Design the right-hand wing panel of a small drone; three are needed a year. It turns 30° each way about a 6 mm tube, 195 mm long, that is bonded to its back. In the panel's middle plane, with X outward from the craft's centre and Y toward the leading edge, the hinge line runs from (24, 45) to (152, -121). The tube starts 5 mm along it, and its axis lies 5 mm behind the plane. Fixed lugs, 8 mm across, face each tube end at 1.2 mm. A drive horn is glued to the back beside the tube and needs a flat area 10 × 22 mm. The panel must offer at least 0.015 m², stay between X = 10 and 175 mm, and take a 9 N gust. The servo holds 0.18 N m about the hinge, friction included. A carbon strip 1.5 mm thick goes on the trailing edge.

The servo's torque decides the plan. With corners at (14, -82), (152, -121), (162, -2) and (24, 45), the quarter-chord point at mid-span lies 18 mm from the hinge. A 9 N gust then asks 0.162 N m, which leaves a little for friction. The area is about 0.017 m².

The tube carries the bending, so the panel can be 8 mm rigid foam, routed from both faces and covered with film. Its back stays flat for the horn, with a round bed 2 mm deep for the tube. The front is bevelled over 12 mm at every edge but the root, down to 1.5 mm, which matches the carbon strip.

Both hinge corners are cut square at the tube's ends, so the foam clears the lugs by the same 1.2 mm as the tube. The outer leading corner is rounded at 16 mm.

CAD program (CadQuery, mm):

```python
"""Right wing."""

from math import atan2, degrees
import cadquery as cq

WING_PLAN = ((14, -82), (152, -121), (162, -2), (24, 45))
WING_T, WING_EDGE, WING_BEVEL, WING_CORNER = 8, 1.5, 12, 16
HINGE = cq.Vector(WING_PLAN[1]) - cq.Vector(WING_PLAN[3])
SPAR_D = 6
SPAR_SUNK = 2
SPAR_FROM, SPAR_L = 5, 195  # both corners are cut square at its ends


def beyond_root(tip, root):
    """A point on the edge from tip to root, half its length past the root."""
    return tuple(r + (r - t) / 2 for t, r in zip(tip, root))


def wing_plan():
    """X along the span, Y up the chord. It runs on past the root, which has no bevel."""
    lower_root, lower_tip, upper_tip, upper_root = WING_PLAN
    start = beyond_root(lower_tip, lower_root)
    end = beyond_root(upper_tip, upper_root)
    return (
        cq.Sketch()
        .polygon([start, lower_tip, upper_tip, end, start])
        .vertices(">X")
        .fillet(WING_CORNER)
    )


def make_right_wing():
    """Origin where the panels' planes meet. The back is flat; the front, +Z, is bevelled at all edges but the root."""
    plan = wing_plan()
    bevel_h = WING_T - WING_EDGE
    bevelled = (
        cq.Workplane("XY", origin=(0, 0, WING_EDGE - WING_T / 2))
        .placeSketch(plan)
        .extrude(bevel_h, taper=degrees(atan2(WING_BEVEL, bevel_h)))
    )
    wing = (
        cq.Workplane("XY", origin=(0, 0, -WING_T / 2))
        .placeSketch(plan)
        .extrude(WING_EDGE)
        .union(bevelled)
    )

    # Cut straight along the root
    root = cq.Vector(WING_PLAN[3]) - cq.Vector(WING_PLAN[0])
    root_side = (
        cq.Workplane(cq.Plane(origin=(*WING_PLAN[0], 0), xDir=root.toTuple(), normal=(0, 0, 1)))
        .center(0, -SPAR_L)
        .box(2 * SPAR_L, 2 * SPAR_L, 2 * WING_T)
    )
    wing = wing.intersect(root_side)

    # Cut the corners square to the spar
    spar_start = cq.Vector(WING_PLAN[3]) + HINGE.normalized() * SPAR_FROM
    between_ends = cq.Workplane(
        cq.Plane(origin=spar_start.toTuple(), xDir=HINGE.toTuple(), normal=(0, 0, 1))
    ).box(SPAR_L, SPAR_L, 2 * WING_T, centered=(False, True, True))
    wing = wing.intersect(between_ends)

    # A shallow bed for the spar, from corner to corner of the back
    spar = (
        cq.Workplane(
            cq.Plane(
                origin=(*WING_PLAN[3], SPAR_SUNK - (WING_T + SPAR_D) / 2),
                xDir=(0, 0, 1),
                normal=HINGE.toTuple(),
            )
        )
        .circle(SPAR_D / 2)
        .extrude(HINGE.Length)
    )
    return wing.cut(spar)


result = make_right_wing()
```
